It closes the back of the electronics box in a drone's nose and fixes that box to the frame. 3,000 a year are needed.

Datum: middle of the front cross beam's front face; x sideways, z up, mm.
- Beam: 60 high, with M5 threads at (±61, ±14) and a supply cable at (0, -14) in a grommet for a 20 mm hole.
- Box: rim 156 wide, from z -79 to 102, corners R10. M4 screws come from behind at (±72, -62) and (±72, 85).
- Flight board: on soft mounts with M3 studs, at (±47, 11) and (±47, 81), inside the box.
- Antenna cables: grommets for 10 mm holes at (±58, 49).
- Load: about 2 kg of sensors and computer, besides the box, hang in front of it and shake with the rotors.
- Wash water must stay out of the box.

The plate is a lid and a bracket at once: it is screwed to the beam first, the flight board goes onto it in the open, and the box then closes over both from the front.

All its neighbours meet it on two parallel faces, so a flat sheet does the job. I take 5052-H32, 3 mm thick, laser-cut without tooling. Three millimetres give the M3 studs six turns of thread, so the soft mounts need no nuts behind, where the beam is in the way of the lower two.

The outline is 160 x 181 mm with R10 corners. It follows the box's rim and stands 2 mm past it on the left and right. Clearance holes are 5.5 mm for the beam's screws and 4.5 mm for the box's. The three cable holes are plain and round, to take standard grommets. These leave gaps round the thin cables, and bare metal faces don't keep wash water out, so silicone does the sealing: it fills each grommet round its cables, and a bead of it lies on the box's rim, round the box's four screws, under the heads of the beam's screws and round the soft mounts' studs, whose threads go right through the sheet. It is tumbled, then anodised against spray.

The part in build123d (millimetres):

```python
"""Back plate. It lies flat: x sideways, y up, z forward from the beam's front face, whose middle is at y = 576."""

import math
from collections import namedtuple
from build123d import *

FRONT_Z = 576
BEAM_CABLE_DROP = 14
BEAM_RIB_Z = 14
SHEET = 3
BOX_W = 156
BOX_Z = (497, 678)
BOX_SCREWS = [(x, z) for x in (-72, 72) for z in (514, 661)]
PLATE_SCREWS = [(x, FRONT_Z + z) for x in (-61, 61) for z in (-BEAM_RIB_Z, BEAM_RIB_Z)]
COAX_HOLE = (58, 625)
FC_Z = 622
FC_SCREWS = [(x, y) for x in (-47, 47) for y in (-35, 35)]
PITCH = {3: 0.5, 4: 0.7, 5: 0.8, 6: 1, 8: 1.25}
Z = Vector(0, 0, 1)
CUT = Mode.SUBTRACT


def slope(degrees):
    return math.tan(math.radians(degrees))


def oblong(w, h, r=0, at=(0, 0)):
    return [(at[0] + a * w / 2, at[1] + b * h / 2, r) for a, b in ((1, 1), (-1, 1), (-1, -1), (1, -1))]


def span(x0, x1, y0, y1, r=0):
    return oblong(abs(x1 - x0), abs(y1 - y0), r, ((x0 + x1) / 2, (y0 + y1) / 2))


def sketch(points, level=0.0, inset=0.0, on=Plane.XY):
    """The face inside corners (x, y) or (x, y, radius), moved in by inset."""
    if sum(a[0] * b[1] - a[1] * b[0] for a, b in zip(points, points[1:] + points[:1])) < 0:
        points = points[::-1]
    spots, corners, edges = [Vector(p[0], p[1], level) for p in points], [], []
    for i, p in enumerate(points):
        come, go = (spots[i] - spots[i - 1]).normalized(), (spots[(i + 1) % len(spots)] - spots[i]).normalized()
        turn = math.atan2(come.cross(go).Z, come.dot(go))
        tip = spots[i] + (Z.cross(come) + Z.cross(go)) * (inset / (1 + come.dot(go)))
        r = max(p[2] - inset * math.copysign(1, turn), 0.3) if len(p) > 2 and p[2] else 0
        run = r * math.tan(abs(turn) / 2)
        corners.append((tip - come * run, tip + (go - come).normalized() * (r / math.cos(turn / 2) - r), tip + go * run) if run > 1e-6 else (tip, None, tip))
    for (a, middle, b), following in zip(corners, corners[1:] + corners[:1]):
        if middle is not None:
            edges.append(Edge.make_three_point_arc(a, middle, b))
        if (following[0] - b).length > 1e-5:
            edges.append(Edge.make_line(b, following[0]))
    return Face(Wire(edges)).moved(on.location)


def drafted(points, z0, z1, draft=1.0, inset=0.0, on=Plane.XY):
    """A prism from z0 that narrows toward z1."""
    if not draft:
        return Solid.extrude(sketch(points, z0, inset, on), on.z_dir * (z1 - z0))
    ends = sketch(points, z0, inset, on), sketch(points, z1, inset + abs(z1 - z0) * slope(draft), on)
    return Solid.make_loft([end.outer_wire() for end in ends], ruled=True)


def pad(points, z0, z1, draft=1.0, inset=0.0, on=Plane.XY, mode=Mode.ADD):
    add(drafted(points, z0, z1, draft, inset, on), mode=mode)


def cone(d, z0, z1, draft=0.0, at=(0, 0), on=Plane.XY):
    base = Plane(on.from_local_coords((*at, z0)), on.x_dir, on.z_dir * math.copysign(1, z1 - z0))
    if draft:
        return Solid.make_cone(d / 2, d / 2 - abs(z1 - z0) * slope(draft), abs(z1 - z0), base)
    return Solid.make_cylinder(d / 2, abs(z1 - z0), base)


def revolved(profile, on=Plane.XY, arc=360):
    """A profile of (radius, level) corners, turned about the plane's z."""
    return Solid.revolve(sketch(profile, on=Plane(on.origin, on.x_dir, -on.y_dir)), arc, Axis(on.origin, on.z_dir))


Bore = namedtuple("Bore", "at along d depth tap tap_depth ream pitch", defaults=(0, 0, 0, 0))


def tapped(at, along, size, length, through=False):
    return Bore(at, along, round(size - PITCH[size], 1), length + (3.5 if through else 3) * PITCH[size] + 0.3 * size, size, length + 2 * PITCH[size] * through)


def drill(bores):
    """Drilled, tapped and reamed holes; depth is to the drill's point."""
    cutters = []
    for b in bores:
        r = (b.ream or b.d) / 2
        mouth = [(b.tap / 2, -1), (b.tap / 2, b.tap_depth), (r, b.tap_depth)] if b.tap else [(r, -1)]
        cutters.append(revolved([(0, -1), *mouth, (r, b.depth - r / slope(59)), (0, b.depth)], Plane(b.at, z_dir=b.along)))
    add(cutters, mode=CUT)


FC_SPOTS = [(x, FC_Z + y) for x, y in FC_SCREWS]
BACK_PLATE_HOLES = [*((4.5, spot) for spot in BOX_SCREWS), *((5.5, spot) for spot in PLATE_SCREWS), (20, (0, FRONT_Z - BEAM_CABLE_DROP)), *((10, (s * COAX_HOLE[0], COAX_HOLE[1])) for s in (1, -1))]
BACK_PLATE = span(-BOX_W / 2 - 2, BOX_W / 2 + 2, *BOX_Z, 10)
BACK_PLATE_BORES = [tapped((*spot, SHEET), -Z, 3, SHEET, True) for spot in FC_SPOTS]

with BuildPart() as plate:
    pad(BACK_PLATE, 0, SHEET, 0)
    add([cone(d, 0, SHEET, at=spot) for d, spot in BACK_PLATE_HOLES], mode=CUT)
    drill(BACK_PLATE_BORES)

result = plate.part
```
